A 110 g radar hangs from a thin plate under a drone's nose and would swing fore and aft at about 40 Hz, while the rotors turn at 45 Hz in hover. Brace its foot back to the frame, where one M4 thread in the underside of a beam is free. From that thread, the two lower radar screws, M3 and 32 mm apart, lie 76 mm forward and 137 mm down, on the back of a plate whose foot leans 7° forward. A tray comes within 10 mm ahead of the M4 thread and reaches 3 mm below the beam; its rear edge is a bend of 6 mm outer radius. Expect shocks of 5 g, and rain and spray; 500 are needed a year.

A sloping strut turns the radar's swing into push and pull along its length, which even thin sheet resists well. I cut it from 2 mm 5052-H32 and bend it twice, so that strut and both feet are one piece.

The lower foot lies flat on the leaning plate. It is 42 mm wide, to hold both M3 screws and keep the radar from twisting. From there the strut tapers to 16 mm, as the beam offers only one M4 screw. The upper bend lies 8.5 mm ahead of that screw, to clear the tray's edge.

The strut is about 144 mm long. At 5 g it carries some 12 N, and at 16 × 2 mm it would buckle only near 350 N. Tumbling takes off the sharp edges beside the radar's leads, and anodising protects it from spray.

CAD program (OpenSCAD, mm):

```openscad
/*
Radar stay.

Braces the radar's foot back to the cross beam, so that it can't swing.
Drawn in its place on the drone: z = 0 is the ground, the nose points to -y, and the beam's M4 thread opens at (0, -197, 406).
*/

$fn = 96;
eps = 0.01;

SIDES = [1, -1];
// clearance holes by thread
CLEAR_M3 = 3.4;
CLEAR_M4 = 4.5;
ARM_Z = 441;
CORNER_Y = 197;
BEAM_H = 70;
SHEET = 2;
TRAY_Z = 403;
RADAR_TILT = 7;
RADAR_Z = 297;
RADAR_SCREW = [16, 28];
RADAR_BRACKET_Y = -258;
STAY_W = [42, 16];

RADAR_Y = RADAR_BRACKET_Y - (TRAY_Z - SHEET / 2 - RADAR_Z) * tan(RADAR_TILT);
STAY_TOP_Z = ARM_Z - BEAM_H / 2 - SHEET;

function heading(a, b) = atan2(b[1] - a[1], b[0] - a[0]);
function normal(angle) = [-sin(angle), cos(angle)];

// One face of a folded sheet: the line moved sideways by shift, with an arc at each corner.
function sheet_face(line, radius, shift) =
    let (last = len(line) - 1, steps = $fn / 4)
    [
        line[0] + shift * normal(heading(line[0], line[1])),
        for (i = [1 : last - 1])
            let (
                from = heading(line[i - 1], line[i]),
                to = heading(line[i], line[i + 1]),
                r = sign(to - from) * radius,
                centre = line[i] + r / cos((to - from) / 2) * normal((from + to) / 2)
            )
            for (k = [0 : steps])
                centre + (shift - r) * normal(from + (to - from) * k / steps),
        line[last] + shift * normal(heading(line[last - 1], line[last]))
    ];

// Sheet along a line of corners (y, z) on its mid-surface, bent at each to an inner radius of its thickness, width wide about x = 0.
module folded(line, width, thick = SHEET) {
    front = sheet_face(line, 1.5 * thick, thick / 2);
    back = sheet_face(line, 1.5 * thick, -thick / 2);
    rotate([90, 0, 90])
        linear_extrude(width, center = true)
            polygon(concat(front, [for (i = [len(back) - 1 : -1 : 0]) back[i]]));
}

module at_radar() {
    translate([0, RADAR_Y, RADAR_Z])
        rotate([-RADAR_TILT, 0, 0])
            children();
}

// y and z of a point so far behind the bracket's mid-surface.
function behind_radar(depth, z) = [
    RADAR_Y + depth * cos(RADAR_TILT) + z * sin(RADAR_TILT),
    RADAR_Z - depth * sin(RADAR_TILT) + z * cos(RADAR_TILT)
];

STAY_KNEES = [
    behind_radar(SHEET, 8 - RADAR_SCREW[1]),
    [-CORNER_Y - 8.5, STAY_TOP_Z + SHEET / 2]
];

module radar_stay() {
    low = STAY_KNEES[0][1];
    high = STAY_KNEES[1][1];
    difference() {
        folded([
            behind_radar(SHEET, -RADAR_SCREW[1] - 6),
            STAY_KNEES[0],
            STAY_KNEES[1],
            [6 - CORNER_Y, high]
        ], STAY_W[0]);

        // The sides taper from the foot to the narrow top.
        translate([0, STAY_KNEES[0][0], low])
            rotate([heading(STAY_KNEES[0], STAY_KNEES[1]), 0, 0])
                linear_extrude(2 * STAY_W[0], center = true)
                    for (s = SIDES)
                        polygon([
                            [s * STAY_W[0] / 2, 4],
                            [s * STAY_W[1] / 2, 50],
                            [s * STAY_W[1] / 2, 2 * (high - low)],
                            [s * (STAY_W[0] / 2 + 1), 2 * (high - low)],
                            [s * (STAY_W[0] / 2 + 1), 4]
                        ]);

        // Radar screws
        at_radar()
            for (s = SIDES)
                translate([s * RADAR_SCREW[0], SHEET / 2 - eps, -RADAR_SCREW[1]])
                    rotate([-90, 0, 0])
                        cylinder(d = CLEAR_M3, h = SHEET + 2 * eps);

        // Beam screw
        translate([0, -CORNER_Y, STAY_TOP_Z - eps])
            cylinder(d = CLEAR_M4, h = SHEET + 2 * eps);
    }
}

radar_stay();
```
